Coolant and chips from a milling machine collect in a long trough folded from 3 mm painted steel sheet, and this part closes one of its open ends. Measured from the lower front outside corner, the trough is 380 mm wide, its front wall is 160 mm high and its back wall 485 mm, with outside bend radii of 6 mm; the machine's bed lies flush against the front wall, and at some ends a gutter crosses 200 mm above the trough's underside, from 170 to 377 mm behind the front. The joint must hold standing coolant 150 mm deep, and 24 ends are needed a year.

Coolant can only stand as high as the front wall, so the plate stops there, at 160 mm. That leaves 40 mm under the gutter, and following the tall back wall would gain nothing.

The load is small: 9,810 N/m³ × 0.157² / 2 × 0.374 m = 45 N. A flat 3 mm plate carries it without folds or ribs. DC01 of the trough's own thickness welds to it easily, and a laser cuts the blank complete.

The plate is 380 mm wide, the trough's full outside width. It covers the cut edges of the sheet instead of fitting between the walls, so the folded width needs no close tolerance. It ends flush with the front wall and clears the bed. The weld runs unbroken along the inside of the trough, because a bead on the outside of the front wall would hold the trough off the bed. The 6 mm corner radii follow the trough's bends, and the upper corners have the same radius, so no sharp point is left.

The part in CadQuery (millimetres):

```python
"""Trough end.

The trough's lower front outside corner is at x = 420, z = 400; x runs to the back wall and z up.
y = 0 is the middle of the plate's thickness.
"""

import cadquery as cq

SHEET = 3
BED_HALF_W = 420
SPLASH_X = 800
SPLASH_FLOOR = 400
TROUGH_RIM_Z = 560

result = (
    cq.Workplane("XZ", origin=((BED_HALF_W + SPLASH_X) / 2, 0, (SPLASH_FLOOR + TROUGH_RIM_Z) / 2))
    .rect(SPLASH_X - BED_HALF_W, TROUGH_RIM_Z - SPLASH_FLOOR)
    .extrude(SHEET / 2, both=True)
    .edges("|Y")
    .fillet(2 * SHEET)
)
```
